Small flat parts slide from a conveyor on to a turning glass ring of 300 mm outer radius and must settle on a track of 255 mm radius. The conveyor's centre line touches that track at a tangent; take this point as the datum, with x along the travel. The conveyor's side guides end at x = -138 mm, each 3 mm wider than half a part. This part leads the parts along the outer side of the line until the glass carries them on by itself. Its edge must set anywhere from 2 to 45 mm outside the track, to suit the part's width. Two pillars with M6 threads stand 85 mm outside the line, at x = -95 and -35 mm, and shims on them hold it 0.2 mm above the glass. Forty machines a year.

Before the tangent point the glass moves slightly outward, so it presses the parts against an outer edge by itself. One straight edge is therefore enough. It runs to x = +15 mm, just past the point where the glass moves parallel to it.

The part is a flat plate of stainless 304, 6 mm thick, laser-cut. It needs no bend, and stainless steel neither rusts nor needs a coat that would wear off along the edge.

The first 40 mm of the edge slant back by 6 mm. The entry is then 3 mm wider than the conveyor's guide, so no part catches on the plate's end.

Two slots, 6.6 mm wide and 43 mm between end centres, run square to the edge and give exactly the 2 to 45 mm setting. The plate reaches 93 mm back from its edge, which leaves 6.7 mm of metal behind the slots. Corners are rounded to 3 mm.

The part in build123d (millimetres):

```python
"""Fence. Shimmed to 0.2 over the glass, which draws the parts along its edge on to the track; y = 0 is that edge, x = 750 the tangent point and z = 0 the underside.
Its slots centre widths from 4 up, and let the widest parts run with their middle outside the track"""

from build123d import *

CLEAR = {3: 3.4, 4: 4.5, 5: 5.5, 6: 6.6, 8: 9, 10: 11, 12: 13.5, 16: 17.5}
FENCE_X = (620, 765)
FENCE_LEAD = (40, 6)
FENCE_BACK = 93
FENCE_T = 6
FENCE_PILLARS = ((655, -85), (715, -85))  # here y counts from the conveyor's centre line
FENCE_OFFSETS = (2, 45)  # from the track to the fence's edge, least and most


def prism(plane, outline, length, radius=0, mode=Mode.ADD):
    """A polygon on the plane, its corners rounded by radius, extruded along the plane's normal."""
    with BuildSketch(plane) as plan:
        Polygon(*outline, align=None)
        if radius:
            fillet(plan.vertices(), radius)
    extrude(plan.sketch, length, dir=plane.z_dir, mode=mode)


(start, end), (left, y), (right, _) = FENCE_X, *FENCE_PILLARS
with BuildPart() as fence:
    prism(Plane.XY, [(start, -FENCE_LEAD[1]), (start, -30), (left - 18, -FENCE_BACK), (right + 18, -FENCE_BACK), (right + 18, -35), (end, -18), (end, 0), (start + FENCE_LEAD[0], 0)], FENCE_T, 3)
    with BuildSketch():
        with Locations([(x, y + sum(FENCE_OFFSETS) / 2) for x in (left, right)]):
            SlotCenterToCenter(FENCE_OFFSETS[1] - FENCE_OFFSETS[0], CLEAR[6], rotation=90)
    extrude(amount=FENCE_T, mode=Mode.SUBTRACT)

result = fence.part
```
